The foot of a floor-standing industrial arm, which also houses its connections. Origin at the plinth face's centre, x forward, mm.
- Plinth: four M12 anchors on a 240 square, four 10 mm dowel holes at (±84, ±125), four M8 jacking threads at (±62, ±127).
- Arm's first ring: face at z 98, bore 200, twelve M6 on 233, one 6 mm dowel.
- Rear plate 236 x 144 at x −194, centred at z 86: opening 204 x 112, eight M4.
- Front plate 140 x 78 at x 138, centred at z 52: opening 106 x 42, six M4.
- Battery lid 50 x 70 on top, centred at x −163, y −58: opening 30 x 46, four M4.
- Cable bracket: two M5 at x −79, z 41, y −16 and 0; earth screws M4 beside them at y 22 and 40. All are driven from the rear opening.
- Plug rails: M4 at (88, 12, 28) and (88, −12, 54).
- Load: 120 kg, with 1,070 N m about the vertical, or 1,500 N m at the foot about any level axis (1,070 N m at the shoulder, 410 up, and the 0.98 kN of side thrust from a payload 1,090 beyond it).
- Oil mist and swarf outside.
- 500 a year.

The part is a closed tub with a connector box behind it and openings on four faces, so I make it as one cored sand casting in iron. Its weight low down does no harm.

At 1,500 N m of tilting, two anchors 240 mm from the other pair pull 1,500 / (2 x 0.24) = 3.1 kN each. Tilted over a corner, one anchor pulls up to 1,500 / 0.34 = 4.4 kN. The foot is 276 mm square and 20 mm thick at the anchors, with seats milled to 18.5 mm, and 17 mm thick midway along two sides. The round tub's wall is 10 to 12 mm, the floor 9 mm. Outer walls have 1.5° of draft. The upright sides of the front and rear plates' pads have the same 1.5°, widening downward; without it they would drag in the sand as the pattern is drawn.

The bracket and earth screws go into a rib, 16 mm thick, that rises from the floor and faces the rear opening, so a straight driver reaches them with the arm built. Two posts just inside the front opening carry the plug rails.

Each panel screw has a tapped stop 0.8 mm high. It stands through a 1 mm gasket and limits its squeeze. Three shallow notches under the foot's edge take a pry bar.

The threads of the battery lid and the rear plate are blind, so that no oil creeps past the screws into the box. Each hole goes 11.4 mm down from the top of its stop. The roof under the lid is 9 mm, 9.8 mm with the stop, and the holes would pierce it; a rear wall of 11 mm would leave 0.4 mm, which the drill's point breaks through. So four bosses thicken the roof inward to 14 mm round the lid's threads, and the rear wall is 14 mm all round its opening. That leaves 3.4 mm, or 2.4 mm under the drill's point, with room for the core to shift a little.

The part in CadQuery (millimetres):

```python
"""Base."""

import math
import cadquery as cq

PITCH = {2.5: 0.45, 3: 0.5, 4: 0.7, 5: 0.8, 6: 1, 8: 1.25}
LEAD_IN = 0.5
SQUEEZED = 0.8
STOP_LAND = 1.75
DOWEL_DEPTH, POST_THREAD, PANEL_THREAD, RING_THREAD = 7, 10, 10, 12
FRAME_DOWEL = (90,)
POST_R = 5.5
RAIL_EAR = (12, 14)
FOOT, FOOT_T, ANCHOR_SQUARE, ANCHOR_D, ANCHOR_SEAT, ANCHOR_SEAT_Z = 276, 20, 240, 14, 25, 18.5
FOOT_DOWELS, FOOT_DOWEL_D = [(x, y) for x in (-84, 84) for y in (-125, 125)], 10
FOOT_JACKS = [(x, y) for x in (-62, 62) for y in (-127, 127)]
FOOT_WAIST, FOOT_WAIST_T, PRY_NOTCH, PRY_ANGLES = 96, 17, (70, 20, 4), (0, 90, 270)
PIP_CIRCLE, PIP_ANGLES, BOX_THREAD = 245, (135, 225, 270), (-178, 40)
BASE_TOP, BASE_R, BASE_FRONT, BASE_FLOOR, BASE_BORE, BASE_BLEND = 98, 127, 131, 9, 200, 3
BOX_BACK, BOX_HALF, BOX_TOP, BOX_WALL = -194, 130, 168, 8
PANEL_WALL = 14  # keeps the threads of the rear plate and the battery lid blind
WINDOW = (204, 112)
WINDOW_Z = 86
PLATE = (236, 144)
PLATE_SCREWS = [(u, v) for u in (-110, -37, 37, 110) for v in (-64, 64)]
FRONT_PLATE, FRONT_WINDOW, FRONT_Z = (140, 78), (106, 42), 52
FRONT_SCREWS = [(u, v) for u in (-63, 0, 63) for v in (-31, 31)]
LID_AT = (-163, -58)
LID = (50, 70)
LID_HOLE = (30, 46)
LID_SCREWS = (38, 58)
BASE_DECK = 28
RIB_X, RIB_SIDES, RIB_T, RIB_TOP, RIB_SCREW_Z, BRACKET_SCREWS, RIB_EARTH = -79, (-24, 48), 16, 48, 41, (-16, 0), (40, 22)
PAIRS = {"motor": (102, 0, 1), "encoder": (102, 26, -1)}  # x, height over the deck, side of the post
RING_CIRCLE = 233
RING_ANGLES = range(15, 360, 30)
DRAFT = math.tan(math.radians(1.5))
BACK_FACE = cq.Plane((BOX_BACK, 0, WINDOW_Z), (0, -1, 0), (-1, 0, 0))
FRONT_FACE = cq.Plane((FOOT / 2, 0, FRONT_Z), (0, 1, 0), (1, 0, 0))
LID_FACE = cq.Plane((*LID_AT, BOX_TOP + 1), (1, 0, 0), (0, 0, 1))
RIB_FACE = cq.Plane((RIB_X, 0, RIB_SCREW_Z), (0, 1, 0), (-1, 0, 0))
BOX_SIDE = cq.Plane((BOX_THREAD[0], -BOX_HALF, BOX_THREAD[1]), (1, 0, 0), (0, -1, 0))


def polar(d, angles):
    return [(d / 2 * math.cos(math.radians(t)), d / 2 * math.sin(math.radians(t))) for t in angles]


def corners(size):
    return [(u * size[0] / 2, v * size[1] / 2) for u, v in ((1, 1), (-1, 1), (-1, -1), (1, -1))]


def rounded(width, height, radius):
    return cq.Sketch().rect(width, height).vertices().fillet(radius).reset()


def polygon(points):
    """A face through (x, y) or (x, y, corner radius)."""
    shape = cq.Sketch().polygon([p[:2] for p in (*points, points[0])])
    for x, y, radius in (p for p in points if len(p) == 3):
        shape = shape.reset().vertices(cq.selectors.NearestToPointSelector((x, y, 0))).fillet(radius)
    return shape.reset()


def turn(profile):
    """Revolves the (r, z) outline about z."""
    return cq.Workplane("XZ").placeSketch(polygon(profile)).revolve(360, (0, 0, 0), (0, 1, 0))


def drill(plane, points, d, depth, z=0):
    return cq.Workplane(plane).workplane(offset=z).pushPoints(points).circle(d / 2).extrude(-depth)


def tap(plane, points, d, depth, z=0):
    """A blind thread, with two pitches of core hole under it."""
    return drill(plane, points, d, depth, z).union(drill(plane, points, d - PITCH[d], depth + 2 * PITCH[d], z))


def stops(body, plane, points, d, depth):
    """Tapped stops that stand through a gasket, locate it and limit its squeeze"""
    lands = cq.Workplane(plane).pushPoints(points).circle(d / 2 + STOP_LAND).extrude(SQUEEZED)
    return body.union(lands).cut(tap(plane, points, d, depth, SQUEEZED))


def ream(plane, points, d, depth, z=0):
    """A blind dowel hole, with room under the reamer."""
    return drill(plane, points, d, depth, z).union(drill(plane, points, d - 0.2, depth + 0.6, z))


def block(outline, height, edge):
    """A drafted block on the floor, with a rounded top edge."""
    top = outline(height * DRAFT).moved(cq.Location((0, 0, height)))
    return cq.Workplane("XY").placeSketch(outline(0), top).loft(ruled=True).faces(">Z").edges().fillet(edge)


# The outlines of the blocks, each drawn in by 'inset' all round.
def foot(inset):
    return rounded(FOOT - 2 * inset, FOOT - 2 * inset, 22 - inset)


def pad(inset):
    return (
        cq.Sketch()
        .rect((FOOT - FOOT_WAIST) / 2 - 2 * inset, FOOT - 2 * inset)
        .vertices(">X")
        .fillet(22 - inset)
        .reset()
    )


def tub(inset):
    inner = cq.selectors.BoxSelector((10 - BASE_R, -FOOT, -1), (BASE_R - 10, FOOT, 1))
    return (
        rounded(2 * (BASE_FRONT - inset), 164 - 2 * inset, 10 - inset)
        .circle(BASE_R + 3 - inset)
        .clean()
        .vertices(inner)
        .fillet(25 + inset)
        .reset()
    )


def neck(inset):
    return rounded(100 - 2 * inset, 178 - 2 * inset, 10 - inset)


def box(inset):
    back, half = BOX_BACK - 2 + inset, BOX_HALF - inset
    lean = inset * math.tan(math.atan2(BOX_HALF - 84, 50) / 2)
    return (
        polygon([
            (back, -half, 9 - inset), (-150 - lean, -half, 14 - inset), (-100 - lean, inset - 84),
            (-100 - lean, 84 - inset), (-150 - lean, half, 14 - inset), (back, half, 9 - inset),
        ])
        .circle(BASE_R + 5 + inset, mode="s")
        .vertices(">X")
        .fillet(11 - inset)
        .reset()
    )


def base_skin():
    seam = cq.selectors.BoxSelector(
        (-BASE_FRONT - 1, -BASE_FRONT - 1, FOOT_WAIST_T - 0.5),
        (BASE_FRONT + 1, BASE_FRONT + 1, FOOT_WAIST_T + 0.5),
        boundingbox=True,
    )
    body = block(foot, FOOT_WAIST_T, 3).union(block(tub, BASE_TOP - 2, 4)).edges(seam).fillet(BASE_BLEND)
    front_pad = block(pad, FOOT_T, 2.5).translate(((FOOT + FOOT_WAIST) / 4, 0, 0))
    body = (
        body.union(front_pad)
        .union(front_pad.mirror("YZ"))
        .union(block(neck, BASE_TOP - 2, 4).translate((BOX_BACK + 70, 0, 0)))
        .union(block(box, BOX_TOP, 4))
        .union(turn([(0, BASE_TOP - 8), (BASE_R - 1.5, BASE_TOP - 8), (BASE_R - 2, BASE_TOP), (0, BASE_TOP)]))
    )
    pips = (
        cq.Workplane("XY", origin=(0, 0, BASE_TOP - 7))
        .pushPoints(polar(PIP_CIRCLE, PIP_ANGLES))
        .circle(5)
        .extrude(7, taper=1.5)
    )
    lid_seat = (
        cq.Workplane("XY", origin=(*LID_AT, BOX_TOP - 4))
        .placeSketch(rounded(LID[0] + 2, LID[1] + 2, 5))
        .extrude(5, taper=2)
    )
    body = body.union(pips).union(lid_seat)
    for face, (width, height) in ((BACK_FACE, PLATE), (FRONT_FACE, FRONT_PLATE)):
        z = face.origin.z
        top = z + height / 2 + 1
        half = (width + 1) / 2
        foot_half = half + top * DRAFT  # the sides have the walls' draft
        body = body.union(
            cq.Workplane(face)
            .polyline([(-foot_half, -z), (foot_half, -z), (half, top - z), (-half, top - z)])
            .close()
            .extrude(-10)
        )
    return body.cut(cq.Workplane("YZ", origin=(BOX_BACK, 0, 0)).rect(400, 400).extrude(-10))


def base_posts():
    """The tops of the posts for the plug rails, just inside the front window."""
    return [(x - RAIL_EAR[1], side * RAIL_EAR[0], BASE_DECK + z) for x, z, side in PAIRS.values()]


def base_hollow():
    bore = BASE_BORE / 2
    room = turn([
        (0, BASE_FLOOR), (BASE_R - 9, BASE_FLOOR, 8), (BASE_R - 9, BASE_TOP - 34, 8), (bore, BASE_TOP - 18),
        (bore, BASE_TOP - LEAD_IN), (bore + LEAD_IN, BASE_TOP), (bore + LEAD_IN, BASE_TOP + 10), (0, BASE_TOP + 10),
    ])
    height = BASE_TOP - BASE_FLOOR - 21
    room = room.union(
        cq.Workplane("YZ", origin=(BOX_BACK + PANEL_WALL + 1, 0, BASE_FLOOR + 1 + height / 2))
        .placeSketch(rounded(140, height, 8))
        .extrude(BASE_FRONT - BOX_BACK - PANEL_WALL - 11)
    )
    half = BOX_HALF - BOX_WALL - 3
    inside = polygon([
        (BOX_BACK + PANEL_WALL, -half, 4), (-154, -half, 6), (-124, -89),
        (-124, 89), (-154, half, 6), (BOX_BACK + PANEL_WALL, half, 4),
    ]).circle(BASE_R + 8 + BOX_WALL, mode="s")
    room = (
        room.union(
            cq.Workplane("XY", origin=(0, 0, BASE_FLOOR)).placeSketch(inside).extrude(BOX_TOP - BOX_WALL - BASE_FLOOR)
        )
        .union(cq.Workplane(BACK_FACE).placeSketch(rounded(*WINDOW, 10)).extrude(PANEL_WALL + 2, both=True))
        .union(cq.Workplane(FRONT_FACE).placeSketch(rounded(*FRONT_WINDOW, 10)).extrude(20, both=True))
        .union(cq.Workplane(LID_FACE).placeSketch(rounded(*LID_HOLE, 6)).extrude(12, both=True))
        .cut(drill(LID_FACE, corners(LID_SCREWS), 2 * POST_R, PANEL_WALL))  # bosses under the roof
    )
    for x, y, top in base_posts():
        room = room.cut(cq.Workplane("XY", origin=(x, y, 0)).circle(POST_R).extrude(top))
    rib = polygon([(RIB_SIDES[0], 0), (RIB_SIDES[1], 0), (RIB_SIDES[1], RIB_TOP, 4), (RIB_SIDES[0], RIB_TOP, 4)])
    rib_pad = rounded(RIB_SIDES[1] - RIB_SIDES[0], 2 * (RIB_TOP - RIB_SCREW_Z), 4)
    return room.cut(
        cq.Workplane("YZ", origin=(RIB_X + 1, 0, 0)).placeSketch(rib).extrude(RIB_T - 1)
    ).cut(
        cq.Workplane(RIB_FACE).placeSketch(rib_pad.moved(cq.Location((sum(RIB_SIDES) / 2, 0, 0)))).extrude(-2)
    )


base = base_skin().cut(base_hollow())
base = base.cut(tap("XY", polar(RING_CIRCLE, RING_ANGLES), 6, RING_THREAD, BASE_TOP))
base = base.cut(ream("XY", polar(RING_CIRCLE, FRAME_DOWEL), 6, DOWEL_DEPTH, BASE_TOP))
anchors = corners((ANCHOR_SQUARE, ANCHOR_SQUARE))
base = base.cut(drill("XY", anchors, ANCHOR_SEAT, FOOT_T - ANCHOR_SEAT_Z, FOOT_T))
base = base.cut(drill("XY", anchors, ANCHOR_D, FOOT_T, FOOT_T))
base = base.cut(drill("XY", FOOT_DOWELS, FOOT_DOWEL_D, FOOT_T, FOOT_T))
base = base.cut(drill("XY", FOOT_JACKS, 8, FOOT_T, FOOT_T))
base = stops(base, BACK_FACE, PLATE_SCREWS, 4, PANEL_THREAD)
base = stops(base, FRONT_FACE, FRONT_SCREWS, 4, PANEL_THREAD)
base = stops(base, LID_FACE, corners(LID_SCREWS), 4, PANEL_THREAD)
base = base.cut(tap(RIB_FACE, [(y, 0) for y in BRACKET_SCREWS], 5, POST_THREAD))
base = base.cut(tap(RIB_FACE, [(y, 0) for y in RIB_EARTH], 4, POST_THREAD))
for x, y, top in base_posts():
    base = base.cut(tap("XY", [(x, y)], 4, POST_THREAD, top))
base = base.cut(tap(BOX_SIDE, [(0, 0)], 5, 7))
notch = cq.Workplane("XY").center(FOOT / 2, 0).slot2D(*PRY_NOTCH[:2], 90).extrude(PRY_NOTCH[2])
for angle in PRY_ANGLES:
    base = base.cut(notch.rotate((0, 0, 0), (0, 0, 1), angle))

result = base
```
